The stem turns a valve disc through 90° with 760 N m while water loads each of its two bushes with 48 kN. Heights are from the pipe axis. The bushes, 40 mm bore, sit at ±185 to ±215; the disc's 40 H7 bore bears on the stem out to ±163.7, with an O-ring beyond, and is cross-drilled 16 mm at ±31. Packing for a 36 mm shaft starts at 264. The drive hub, 36 H7 with two opposite 10 mm keyways in line with the disc's cross holes, spans 388 to 476.5. A split collar, 32 mm bore and 6 thick, lies on a washer at -249.2 and holds the stem endwise; the housing's floor is at -259. The stem enters from below through the disc's O-rings, and the lower bush's sleeve, with its own O-ring, slides on over the foot. 600 a year, partly wetted.

Bending governs. From the bush's middle at 200 to the end of the disc's bearing at 163.7 the lever is 36 mm, so 48 kN × 36 mm / 6,280 mm³ = 275 MPa in a 40 mm shaft. Stainless 420, quenched and tempered, carries that with a factor of about two and resists water. I turn it from bar, 730 mm long, and grind journals and drive end.

Up to 256 it tapers to 36 mm, ending in a 4 mm radius. Two opposite keyseats, 80 long and 5 deep, share the torque: 760 / 0.036 = 21 kN a key.

O-rings must survive assembly. Between ±45 the stem is 38 mm, so the edges of the pin holes pass under the disc's lower ring. The foot is also 38 mm, so the collar groove passes under the sleeve's ring. Both steps have 5 mm tapers. The groove is 31.9 mm across and 6.1 wide, for the collar halves.

The model, in build123d:

```python
"""Stem. z = 0 on the pipe axis."""

from build123d import *

BORE_HEIGHT = 275  # pipe axis above the underside of the valve's foot
COLLAR_ROOF = 35
DISC_RIB_PITCH = 62
PIN_D = 16
PIN_AT = DISC_RIB_PITCH / 2
STEM_D, STEM_PLAY, DRIVE_D, HUB_PLAY = 40, 0.03, 36, 0.03  # the journals lie within the f7 that the bushes ask
STEM_FOOT, STEM_SHOULDER, STEM_TOP = -257, 256, 473
STEM_FOOT_D, STEM_ANKLE, STEM_LEAD_IN = 38, -238, 5  # the collar's groove passes under the lower sleeve's O-ring
STEM_WAIST_D, STEM_WAIST = 38, 45  # the edges of the pin holes pass under the disc's lower O-ring
STEM_KEY, STEM_KEY_DEPTHS, STEM_KEY_Z = (10, 8, 80), (5, 3.3), 428  # DIN 6885, two opposite
SLEEVE_FLANGE_T = 3
COLLAR_T = 6
COLLAR_NECK = 32
COLLAR_PLAY = 0.1
COLLAR_Z = COLLAR_ROOF - BORE_HEIGHT - SLEEVE_FLANGE_T - COLLAR_T - 2 * COLLAR_PLAY
COLLAR_GROOVE = (COLLAR_Z - COLLAR_PLAY, COLLAR_Z + COLLAR_T)
STEM_R, DRIVE_R, GROOVE_R = (STEM_D - STEM_PLAY) / 2, (DRIVE_D - HUB_PLAY) / 2, (COLLAR_NECK - COLLAR_PLAY) / 2
STEM_SKIN = [(STEM_FOOT_D / 2 - 1, STEM_FOOT), (STEM_FOOT_D / 2, STEM_FOOT + 1), (STEM_FOOT_D / 2, STEM_ANKLE), (STEM_R, STEM_ANKLE + STEM_LEAD_IN),
             (STEM_R, -STEM_WAIST - STEM_LEAD_IN), (STEM_WAIST_D / 2, -STEM_WAIST), (STEM_WAIST_D / 2, STEM_WAIST), (STEM_R, STEM_WAIST + STEM_LEAD_IN),
             (STEM_R, STEM_SHOULDER - STEM_LEAD_IN), (DRIVE_R, STEM_SHOULDER, 4), (DRIVE_R, STEM_TOP - 2), (DRIVE_R - 1, STEM_TOP)]
STEM_KEYSEATS = [Plane((side * (DRIVE_D / 2 - STEM_KEY_DEPTHS[0]), 0, STEM_KEY_Z), (0, 0, 1), (side, 0, 0)) for side in (1, -1)]


def outline(points, plane=Plane.XZ):
    """A closed sketch through (u, v) corners; a third number rounds that corner."""
    with BuildSketch() as sketch:
        with BuildLine():
            Polyline(*[p[:2] for p in points], close=True)
        make_face()
        for u, v, radius in (p for p in points if len(p) == 3):
            fillet(sketch.vertices().sort_by_distance((u, v, 0))[0], radius)
    return plane * sketch.sketch


with BuildPart() as stem:
    revolve(outline([(0, STEM_FOOT), *STEM_SKIN, (0, STEM_TOP)]), Axis.Z)
    revolve(outline([*[(GROOVE_R, z) for z in COLLAR_GROOVE], *[(STEM_D / 2, z) for z in COLLAR_GROOVE[::-1]]]), Axis.Z, mode=Mode.SUBTRACT)
    with BuildSketch(*STEM_KEYSEATS):
        SlotOverall(STEM_KEY[2], STEM_KEY[0])
    extrude(amount=STEM_KEY[1], mode=Mode.SUBTRACT)
    with Locations((0, 0, PIN_AT), (0, 0, -PIN_AT)):
        Cylinder(PIN_D / 2, STEM_D, rotation=(0, 90, 0), mode=Mode.SUBTRACT)

result = stem.part
```
